This housing joins a sewer crawler's rolling camera head, about 2.3 kg and centred less than 100 mm ahead, to its chassis, and holds the roll drive. From the roll axis and the head flange's back face: the chassis's front wall is 16 mm behind and its deck 18 mm above, free for 80 mm back. A gear 51 mm across turns on the axis, up to 6 mm behind the face. Its pinion's motor, 22 mm across and 57 long, lies 33 mm above, with its face 13.5 mm back. A 31 mm bearing sleeve runs on the axis from 8 mm back into the chassis. A 7 mm guard plate covers each flank from 24.5 mm above the axis upward. On top, 24 mm back, sits a 16 mm contact pad for a 0.6 kg lamp. Leads go down into the chassis 69 mm back, inside an O-ring in the deck; the sleeve brings its own. An M6 fill valve goes into the right flank, for a fill to 0.8 bar that shows leaks. The front wheels are 92 mm apart. It must hold 10 m of water; 150 a year.

The head hangs ahead of the chassis, so the carrier is an L that grips two faces. One leg stands against the front wall with two M4 screws, and a block on the deck has four more. The 31 mm bore takes the sleeve, which lines the carrier up with the chassis.

It is milled from one piece of 6061 and anodised, because the gear centres depend on bores cut in the same block. Two dowels set the motor's plate 33 mm above the axis.

The gear case is a pear-shaped pocket 8 mm deep, with 1 mm round the gear. At 66 mm wide, the carrier has 6.5 mm beside the pocket, room for a 2 mm O-ring groove and metal on both sides of it.

The motor's bore is 23 mm, with 3.5 mm left under it. A gallery over it brings the lamp's lead from the contact pad to the rear. The flanks are cut back so that the guard plates lie nearly flush.

CAD program (build123d, mm):

```python
"""Carrier.

x points to the crawler's left, y to its rear, z up. The origin is on the floor under the front axle:
the roll axis lies at z = 80, and the head flange's back face at y = -52.
"""

from math import acos, atan2, cos, hypot, pi, radians, sin, tan
from build123d import *

ROLL_Z = 80
TAP_DRILL = {2: 1.6, 2.5: 2.05, 3: 2.5, 4: 3.3, 5: 4.2, 6: 5, 8: 6.8, 10: 9, 12: 11, 20: 18.5}
RUN_OUT = {2.5: 1, 3: 1, 4: 1.5, 5: 1.5, 6: 2, 8: 2}  # thread past the screw, and drill past the thread
CLEAR = {2: 2.4, 2.5: 2.9, 3: 3.4, 4: 4.5, 5: 5.5, 6: 6.6, 8: 9}
HEAD_BORE = {2.5: 5, 3: 6.5, 4: 8, 5: 10, 6: 11}
LEAD_IN = 0.4
GROOVE_W = 2
GROOVE_H = 1.15
GROOVE_LAND = 1.2
DOWEL_D, DOWEL_L, DOWEL_PRESS = 3, 10, 0.02
BODY_FRONT = -36
BODY_TOP = 98
PORT_D = 12
PORT_Y = 17
LEAD_WAY_D = 9
DECK_FRONT = 28
CARRIER_X, CARRIER_FRONT, CARRIER_REAR, CARRIER_BOTTOM, CARRIER_TOP = 33, -52, DECK_FRONT - 0.2, 21, 131
CARRIER_BEVEL = (10, 12)
FLANGE_T = 9
FLANGE_FRONT = CARRIER_FRONT - FLANGE_T
FLANGE_SCREWS = [(x, ROLL_Z + dz) for x in (-20, 20) for dz in (-42.5, 42.5)]
FLANGE_DOWELS = [(x, 60) for x in (-27.5, 27.5)]
CARRIER_VALVE_Y = 5  # on the right side, into the motor's bore
CARRIER_TOP_SCREWS = [(x, y) for x in (-21, 21) for y in (-2, 12)]
CARRIER_LEG_SCREWS = [(x, 48) for x in (-24, 24)]
GUARD_X = 26.5
GUARD_T = 7
GUARD_REAR = -5.5
GUARD_BOTTOM = 104.5
GUARD_TOP = 129
GUARD_R = 12
GUARD_SCREWS = {8: (-34, 115.5), 5: (-13.5, 116.5)}
CAP_Y = -28
CAP_SCREWS = [(-16, 12), (16, 12)]
CONTACT_D = 16
CONTACT_ROOM = 18
GALLERY_R = 8.5
GALLERY_TOP = 125.8
GALLERY_REAR = 19.5
ROLL_M = 1
ROLL_PINION_Z = 17
ROLL_GEAR_Z = 49
ROLL_CENTRES = ROLL_M * (ROLL_PINION_Z + ROLL_GEAR_Z) / 2
ROLL_CASE_DEEP, ROLL_MOTOR_Y, MOTOR_BORE_D, MOTOR_BORE_REAR = 8, -38.5, 23, 21
PLATE_R = 12
PLATE_EARS = [(-13, -12), (13, -12)]
PLATE_EAR_R = 3.6
PLATE_DOWELS, PLATE_DOWEL_R = [(-13, -7), (13, -7)], 3.2  # with the plate's pilot for the motor, they set the gears' centres
SLEEVE_D = 31
LEFT = (1, 0, 0)
RIGHT = (-1, 0, 0)
FRONT = (0, -1, 0)
UP = (0, 0, 1)
DOWN = (0, 0, -1)


def flank(x):
    """Sketch plane at x: its axes are y and z, and it extrudes to the left."""
    return Plane.YZ.offset(x)


def across(y):
    """Sketch plane at y: its axes are x and z, and it extrudes to the front."""
    return Plane.XZ.offset(-y)


def level(z):
    return Plane.XY.offset(z)


def rounded(u0, u1, v0, v1, r=0):
    with BuildSketch() as sketch:
        with Locations(((u0 + u1) / 2, (v0 + v1) / 2)):
            RectangleRounded(u1 - u0, v1 - v0, r) if r else Rectangle(u1 - u0, v1 - v0)
    return sketch.sketch


def disc(d, at=(0, 0)):
    with BuildSketch() as sketch:
        with Locations(at):
            Circle(d / 2)
    return sketch.sketch


def pear(a, ra, b, rb):
    """Two circles and the tangents between them."""
    way, spread = atan2(b[1] - a[1], b[0] - a[0]), acos((ra - rb) / hypot(b[0] - a[0], b[1] - a[1]))
    on = lambda c, r, turn: (c[0] + r * cos(way + turn), c[1] + r * sin(way + turn))
    with BuildSketch() as sketch:
        with BuildLine():
            ThreePointArc(on(a, ra, spread), on(a, ra, pi), on(a, ra, -spread))
            Line(on(a, ra, -spread), on(b, rb, -spread))
            ThreePointArc(on(b, rb, -spread), on(b, rb, 0), on(b, rb, spread))
            Line(on(b, rb, spread), on(a, ra, spread))
        make_face()
    return sketch.sketch


def grown(outline, by):
    return Face(outline.face().outer_wire().offset_2d(by))


def pad(plane, outline, amount, mode=Mode.ADD):
    extrude(plane * outline, amount=amount, dir=plane.z_dir, mode=mode)


def pocket(plane, outline, amount):
    pad(plane, outline, amount, Mode.SUBTRACT)


def seal_groove(plane, opening, way):
    """O-ring groove round an opening; way is +1 if the metal lies along the plane's normal."""
    band = Face(grown(opening, GROOVE_LAND + GROOVE_W).outer_wire(), [grown(opening, GROOVE_LAND).outer_wire()])
    pocket(plane, band, way * GROOVE_H)


def turned(profile):
    """A solid about z through corners (radius, z)."""
    with BuildPart() as solid:
        with BuildSketch(Plane.XZ):
            Polygon(*profile, align=None)
        revolve(axis=Axis.Z)
    return solid.part


def holes(points, out, profile):
    """Holes whose mouths lie at the points and face out; the profile is (radius, depth) from the mouth down."""
    tool = turned([(0, 0), *((r, -depth) for r, depth in profile), *([(0, -profile[-1][1])] if profile[-1][0] else [])])
    with Locations(*(Plane(point, z_dir=out) for point in points)):
        add(tool, mode=Mode.SUBTRACT)


def plain(d, depth):
    return [(d / 2, 0), (d / 2, depth)]


def seat(d, depth, lead_in=LEAD_IN):
    return [(d / 2 + lead_in, 0), (d / 2, lead_in), (d / 2, depth)]


def drilled(d, depth, start=0):
    """Blind, with the point of a 140 degree drill."""
    return [(d / 2, start), (d / 2, depth), (0, depth + d / 2 * tan(radians(20)))]


def tapped(m, grip):
    """Blind thread for a screw that goes in by grip."""
    return plain(m, grip + RUN_OUT[m]) + drilled(TAP_DRILL[m], grip + 2 * RUN_OUT[m], grip + RUN_OUT[m])


def dowelled(depth, fit=-DOWEL_PRESS):
    return plain(DOWEL_D + fit, depth + 0.5) + drilled(DOWEL_D - 0.2, depth + 1.5, depth + 0.5)


def stepped(d, depth, small, through):
    return plain(d, depth) + [(small / 2, depth), (small / 2, through)]


def counterbored(m, depth, through):
    return stepped(HEAD_BORE[m], depth, CLEAR[m], through)


def tip_radius(module, teeth):
    return module * (teeth / 2 + 1)


ROLL_MOTOR_Z = ROLL_Z + ROLL_CENTRES


def roll_case():
    return pear((0, ROLL_Z), tip_radius(ROLL_M, ROLL_GEAR_Z) + 1, (0, ROLL_MOTOR_Z), PLATE_R + 1)


def motor_plate_outline(grow=0, z=0):
    with BuildSketch() as sketch:
        for (x, low), (_, high) in zip(PLATE_EARS, PLATE_DOWELS):
            add(pear((0, z), PLATE_R + grow, (x, z + low), PLATE_EAR_R + grow))
            add(pear((0, z), PLATE_R + grow, (x, z + high), PLATE_DOWEL_R + grow))
            add(pear((x, z + high), PLATE_DOWEL_R + grow, (x, z + low), PLATE_EAR_R + grow))
    return sketch.sketch


def guard_outline(grow=0, front=FLANGE_FRONT, top=GUARD_TOP):
    with BuildSketch() as sketch:
        add(rounded(front, GUARD_REAR + grow, GUARD_BOTTOM - grow, top))
        fillet(sketch.vertices().group_by(Axis.X)[-1].sort_by(Axis.Y)[0], GUARD_R + grow)
    return sketch.sketch


def carrier_outline():
    with BuildSketch() as sketch:
        Polygon((CARRIER_FRONT, CARRIER_BOTTOM), (BODY_FRONT, CARRIER_BOTTOM), (BODY_FRONT, BODY_TOP), (CARRIER_REAR, BODY_TOP),
                (CARRIER_REAR, CARRIER_TOP - CARRIER_BEVEL[1]), (CARRIER_REAR - CARRIER_BEVEL[0], CARRIER_TOP), (CARRIER_FRONT, CARRIER_TOP), align=None)
    return sketch.sketch


def gallery():
    return pear((0, ROLL_MOTOR_Z), MOTOR_BORE_D / 2, (0, GALLERY_TOP - GALLERY_R), GALLERY_R)


floor = CARRIER_FRONT + ROLL_CASE_DEEP
with BuildPart() as carrier:
    pad(flank(-CARRIER_X), carrier_outline(), 2 * CARRIER_X)
    for s, out in ((1, LEFT), (-1, RIGHT)):
        pocket(flank(s * GUARD_X), guard_outline(0.2, top=CARRIER_TOP + 1), s * GUARD_T)
        for m, (y, z) in GUARD_SCREWS.items():
            holes([(s * GUARD_X, y, z)], out, tapped(m, 16 - GUARD_T))
    holes([(x, y, CARRIER_TOP) for x, y in CARRIER_TOP_SCREWS], UP, counterbored(4, 4.5, CARRIER_TOP - BODY_TOP))
    holes([(x, CAP_Y + y, CARRIER_TOP) for x, y in CAP_SCREWS], UP, tapped(3, 6))
    # Front: gear case, bearing sleeve, motor bore and the lamp lead's gallery
    pocket(across(floor), roll_case(), ROLL_CASE_DEEP)
    seal_groove(across(CARRIER_FRONT), roll_case(), -1)
    pocket(across(ROLL_MOTOR_Y), motor_plate_outline(0.4, ROLL_MOTOR_Z), ROLL_MOTOR_Y - floor)
    holes([(0, floor, ROLL_Z)], FRONT, seat(SLEEVE_D, BODY_FRONT - floor, 0.8))
    holes([(0, ROLL_MOTOR_Y, ROLL_MOTOR_Z)], FRONT, plain(MOTOR_BORE_D, MOTOR_BORE_REAR - ROLL_MOTOR_Y))
    pocket(across(GALLERY_REAR), gallery(), GALLERY_REAR - floor)
    holes([(x, ROLL_MOTOR_Y, ROLL_MOTOR_Z + z) for x, z in PLATE_EARS], FRONT, tapped(3, 5.5))
    holes([(x, ROLL_MOTOR_Y, ROLL_MOTOR_Z + z) for x, z in PLATE_DOWELS], FRONT, dowelled(DOWEL_L / 2))
    holes([(x, CARRIER_FRONT, z) for x, z in FLANGE_SCREWS], FRONT, tapped(4, 7.5))
    holes([(x, CARRIER_FRONT, z) for x, z in FLANGE_DOWELS], FRONT, dowelled(DOWEL_L / 2))
    holes([(x, CARRIER_FRONT, z) for x, z in CARRIER_LEG_SCREWS], FRONT, counterbored(4, 4.5, BODY_FRONT - CARRIER_FRONT))
    # Fill valve, and ways for the leads
    holes([(-CARRIER_X, CARRIER_VALVE_Y, ROLL_MOTOR_Z)], RIGHT, stepped(6, 8, TAP_DRILL[6], CARRIER_X))
    holes([(0, PORT_Y, BODY_TOP)], DOWN, plain(PORT_D, ROLL_CENTRES / 3))
    holes([(0, CAP_Y, CARRIER_TOP)], UP, stepped(CONTACT_D + 0.1, 1, LEAD_WAY_D, CARRIER_TOP - GALLERY_TOP + 2))
    seal_groove(level(CARRIER_TOP), disc(CONTACT_ROOM, (0, CAP_Y)), -1)

result = carrier.part
```
